This carriage joins a belt-driven guide to a fixture above a fixed cover, 600 a year. Heights are from its four ball blocks' tops, at ±18 mm along and ±27 mm across, each 34.7 x 27 mm with M3 threads on 15 x 20 mm. A belt clamp reaches 4 mm high and 12.9 mm off centre, with M3 threads at ±6 along, 2 across. The cover's underside is at 8.7 mm; its edge bars fill 48.7 to 57 mm across, with a slot below from -8.5 to -1.5 mm. The fixture rests at 23 mm on M4 screws at ±26, ±67.5 and two dowels: 4 mm at -10, 67.5 and 3 mm at 10, -67.5 (left), or at 0, -67.5 and 0, 67.5 (right). It carries 10 kg, 21 mm out, and a 53 N push 107 mm out and up to 150 mm along; 10 mm buffers at ±27, 1.25 high, stop it with 1.4 kN.

The load must get from under a fixed cover to a fixture above it, so the section steps down, out through the side slots and up again. Milling it from one 6061 plate lets the block face be cut parallel to the post tops.

- The plate over the blocks is 6.5 mm thick, 2.2 mm under the cover. Counterbores leave 3 mm under the sixteen M3 heads.
- A 4 mm deep channel clears the belt clamp.
- The necks are 4 mm thick, with 1 mm free below and 2 mm above. Weight and push put up to 140 N on one: 140 x 20 / 208 = 13 MPa. A push 150 mm along also twists the nearer neck by 53 x 150 x 174.5 / 135 = 10,300 N mm: 3 x 10,300 / (78 x 4²) = 25 MPa of shear. Together that is about 45 MPa, against a yield of 240 MPa for 6061-T6.
- The posts are 13 mm thick, for M4 threads and dowels. Both dowel patterns are drilled, so one piece serves either table.
- Four lugs reach 4 mm down, so each buffer meets a full face and never a ball block.

A full-speed stop also rocks the load on the necks; that is to be tested.

CAD program (build123d, mm):

```python
"""Y carriage."""

from build123d import *

PITCH = {3: 0.5, 4: 0.7, 5: 0.8, 6: 1.0}
CLEARANCE = {3: 3.4, 4: 4.5, 5: 5.5, 6: 6.6}
COUNTERBORE = {3: 6, 4: 8, 5: 10}
DOWEL_D, SMALL_DOWEL_D, DOWEL_L = 4, 3, 12
DOWEL_SLIP = 0.02  # added to reamed holes that slide over dowels; not used here, where the dowels are pressed in
RAIL_V, BLOCK_U = 27, 18
BLOCKS = [(u, v) for u in (-BLOCK_U, BLOCK_U) for v in (-RAIL_V, RAIL_V)]
BLOCK_SCREWS = [(u + a, v + b) for u, v in BLOCKS for a in (-7.5, 7.5) for b in (-10, 10)]
CARRIAGE_T, RELIEF_V, RELIEF_W, STRIKER_U, STRIKER_W = 6.5, 13.2, 4, 36, -4
JAW_SCREWS = [(-6, 2), (6, 2)]
BUFFER_D = 10
Y_SIDE = -8.5
Y_SKIRT = -1.5
Y_CARRIAGE_L, Y_NECK_V, Y_NECK_W, Y_POST_V, Y_POST_W = 78, (42.5, 47.5), (Y_SIDE + 1, Y_SKIRT - 2), (59, 72), 23
Y_POST_HOLE_V = 67.5  # where the work on the fixture leaves the screws free, so that a fixture lifts off whole
Y_POST_SCREWS = [(u, side * Y_POST_HOLE_V) for u in (-26, 26) for side in (-1, 1)]
Y_POST_DOWELS = {-1: {DOWEL_D: (-10, Y_POST_HOLE_V), SMALL_DOWEL_D: (10, -Y_POST_HOLE_V)}, 1: {DOWEL_D: (0, -Y_POST_HOLE_V), SMALL_DOWEL_D: (0, Y_POST_HOLE_V)}}
DOWN = (0, 0, -1)
CUT, UPRIGHT = Mode.SUBTRACT, (Align.CENTER, Align.CENTER, Align.MIN)
HOLES = []  # the hole table of the piece that is being built


def on_z(z, spots):
    return [(x, y, z) for x, y in spots]


def about(centre, spots):
    return [(centre[0] + a, centre[1] + b) for a, b in spots]


def block(x0, x1, y0, y1, z0, z1, mode=Mode.ADD):
    with Locations(((x0 + x1) / 2, (y0 + y1) / 2, (z0 + z1) / 2)):
        Box(abs(x1 - x0), abs(y1 - y0), abs(z1 - z0), mode=mode)


def rods(spots, way, d, length, mode=Mode.ADD):
    with Locations(*[Plane(spot, z_dir=way) for spot in spots]):
        Cylinder(d / 2, length, align=UPRIGHT, mode=mode)


def outline(points, mode=Mode.ADD):
    turn = sum(a[0] * b[1] - b[0] * a[1] for a, b in zip(points, points[1:] + points[:1]))
    Polygon(*(points if turn > 0 else points[::-1]), align=None, mode=mode)


def pads(plane, spots, w, h, r, amount, mode=Mode.ADD):
    """Rounded rectangles, or slots where r is half the smaller side, extruded from a plane."""
    with BuildSketch(plane) as sketch:
        with Locations(*spots):
            if 2 * r >= min(w, h):
                SlotOverall(max(w, h), min(w, h), rotation=90 * (h > w))
            elif r:
                RectangleRounded(w, h, r)
            else:
                Rectangle(w, h)
    extrude(sketch.sketch, amount, dir=plane.z_dir, mode=mode)


def drilled(spots, way, d, depth, **notes):
    rods(spots, way, d, depth, CUT)
    HOLES.extend({"at": spot, "way": tuple(way), "d": d, "depth": depth, **notes} for spot in spots)


def cleared(spots, way, m, depth, sink=0):
    drilled(spots, way, CLEARANCE[m], depth, sink=(COUNTERBORE[m], sink) if sink else None)
    if sink:
        rods(spots, way, COUNTERBORE[m], sink, CUT)


def countersunk(spots, way, m, depth):
    drilled(spots, way, CLEARANCE[m], depth, countersink=2.25 * m)
    with Locations(*[Plane(spot, z_dir=way) for spot in spots]):
        Cone(1.125 * m, 0, 1.125 * m, align=UPRIGHT, mode=CUT)


def tapped(spots, way, m, depth, blind=True):
    drilled(spots, way, m - PITCH[m], depth + 2 * PITCH[m] * blind, tap=m, tap_depth=depth, blind=blind)
    rods(spots, way, m, depth, CUT)


def doweled(spots, way, through=0, d=DOWEL_D, slip=False):
    drilled(spots, way, d + DOWEL_SLIP * slip, through or DOWEL_L / 2 + 1, reamed=True, blind=not through)


def carriage_underside(length, jaw_u=0):
    """The channel over the belt clamp, four lugs that meet the buffers, and the screw holes for the ball blocks and the belt clamp."""
    block(-length / 2, length / 2, -RELIEF_V, RELIEF_V, 0, RELIEF_W, CUT)
    lugs = [(side * (STRIKER_U + length / 2) / 2, v) for side in (-1, 1) for v in (-RAIL_V, RAIL_V)]
    pads(Plane.XY, lugs, length / 2 - STRIKER_U, BUFFER_D, 0, STRIKER_W)
    cleared(on_z(CARRIAGE_T, BLOCK_SCREWS), DOWN, 3, CARRIAGE_T, CARRIAGE_T - 3)
    countersunk(on_z(CARRIAGE_T, about((jaw_u, 0), JAW_SCREWS)), DOWN, 3, CARRIAGE_T - RELIEF_W)


(inner, outer), (low, high) = Y_NECK_V, Y_NECK_W
with BuildPart() as carriage:
    with BuildSketch(Plane.YZ):
        outline([(0, 0), (inner, 0), (inner, low), (Y_POST_V[1], low), (Y_POST_V[1], Y_POST_W), (Y_POST_V[0], Y_POST_W), (Y_POST_V[0], high), (outer, high), (outer, CARRIAGE_T), (0, CARRIAGE_T)])
        mirror(about=Plane.YZ)
    extrude(amount=Y_CARRIAGE_L / 2, both=True)
    carriage_underside(Y_CARRIAGE_L)
    tapped(on_z(Y_POST_W, Y_POST_SCREWS), DOWN, 4, 12)
    for dowels in Y_POST_DOWELS.values():
        for d, at in dowels.items():
            doweled([(*at, Y_POST_W)], DOWN, d=d)

result = carriage.part
```
